The vertical slide of a screw fastening robot needs a cover on its right side and half its front; a left half closes the rest. Measure from the centre plane, from the back of the slide's frame, and up from the frame's foot.

The frame is 69 mm wide, 10 mm thick and 572 mm high, with M4 threads in its edge 5 mm from the back, at 22 and 394 mm. A fixed block as wide as the frame has one more, 53 mm from the back at 403 mm. Fixed parts reach 76 mm forward and 574 mm up, save for a nose 30 mm wide at the foot, which passes out through the front.

Below 392 mm a carriage 44 mm wide moves and sticks out through the front. The round driver on it, 52 mm across, begins 80 mm from the back. Cables enter from above. Guards keep people away in work. Quantity: 300 a year.

The cover has to hide screw and motor, yet let the carriage out through the front. I cut it from 1.5 mm 5052-H32, bend it once along its length and anodise it. This sheet is light, which helps on a swinging arm, and bends well.

It is 580 mm high and 78 mm deep, so its front lies 2 mm behind the driver and its inner face 0.5 mm in front of the fixed parts. The top stays open for the cables.

For the lower 405 mm the front is cut back to 27 mm from the centre plane. With the other half this makes a 54 mm slot, 5 mm wider than the carriage on each side, that ends 12 mm above its highest point, the heads of two screws. A 9 mm lip remains beside the slot and stiffens the long free edge.

Three M4 screws hold the cover, two in the frame and one in the block further forward. It comes off sideways, without touching the slide.

CAD program (build123d, mm):

```python
"""Z cover right. y = 0 is the back of the frame, and the front lies toward -y; z = 0 is the cover's foot, 1 mm below the frame's."""

import math
from build123d import *

def shifted(pattern, da, db):
    return [(a + da, b + db) for a, b in pattern]


CLEAR = {3: 3.4, 4: 4.5, 5: 5.5, 6: 6.6, 8: 9, 10: 11}
ARM_END = 94
FRAME_W = 69
Z_COVER_Z, Z_COVER_H, Z_COVER_D, Z_COVER_T, Z_COVER_LIP, Z_COVER_STEP = 217, 580, 78, 1.5, 27, 622
Z_SCREW_Y = -147
FRAME_COVER_SCREWS, BLOCK_COVER_SCREW = [(-99, 240), (-99, 612)], [(Z_SCREW_Y, 621)]


def right(x, pattern):
    return [Pos(x, y, z) * Rot(0, 90, 0) for y, z in pattern]


def drill(spots, d, depth):
    with Locations(*spots):
        Cylinder(d / 2, depth, align=(Align.CENTER, Align.CENTER, Align.MAX), mode=Mode.SUBTRACT)


def outline(corners):
    """A flat shape from its corners; a third number rounds that corner."""
    points = [c[:2] for c in corners]
    clockwise = sum(a[0] * b[1] - a[1] * b[0] for a, b in zip(points, points[1:] + points[:1])) < 0
    with BuildSketch(mode=Mode.PRIVATE) as shape:
        Polygon(*(points[::-1] if clockwise else points), align=None)
        for radius in sorted({c[2] for c in corners if len(c) > 2}):
            fillet([v for v in shape.vertices() if any(c[2:] == (radius,) and math.dist(c[:2], (v.X, v.Y)) < 1e-6 for c in corners)], radius)
    return shape.sketch


def along_z(shape, z0, z1, mode=Mode.ADD):
    extrude(Plane.XY.offset(z0) * shape, z1 - z0, dir=(0, 0, 1), mode=mode)


def along_y(shape, y0, y1, mode=Mode.ADD):
    """The shape is drawn in x and z."""
    extrude(Plane.XZ.offset(-y0) * shape, y1 - y0, dir=(0, 1, 0), mode=mode)


def folded(corners, t, r):
    """The edge of a bent sheet: the corners of its outer face, which lies t to the right of the inner one. Bends have the inside radius r."""
    ways = [(Vector(*b) - Vector(*a)).normalized() for a, b in zip(corners, corners[1:])]
    outer, inner = [], []
    for corner, a, b in zip(corners, ways[:1] + ways, ways + ways[-1:]):
        p = Vector(*corner) + Vector(-a.Y - b.Y, a.X + b.X) * (t / (1 + a.dot(b)))
        bend = round(a.cross(b).Z)
        outer.append((*corner, r + t * (bend > 0)) if bend else corner)
        inner.append((p.X, p.Y, r + t * (bend < 0)) if bend else (p.X, p.Y))
    return outline(outer + inner[::-1])


side = 1

x, step = FRAME_W / 2 + Z_COVER_T, Z_COVER_STEP - Z_COVER_Z
with BuildPart() as cover:
    along_z(folded([(0.3, -Z_COVER_D), (x, -Z_COVER_D), (x, 0)], Z_COVER_T, 2), 0, Z_COVER_H)
    along_y(outline([(0, 0), (Z_COVER_LIP, 0), (Z_COVER_LIP, step, 3), (0, step)]), -Z_COVER_D, Z_COVER_T - Z_COVER_D, Mode.SUBTRACT)
    drill(right(x, shifted(FRAME_COVER_SCREWS + BLOCK_COVER_SCREW, ARM_END, -Z_COVER_Z)), CLEAR[4], Z_COVER_T)
    if side < 0:
        mirror(about=Plane.YZ, mode=Mode.REPLACE)

result = cover.part
```
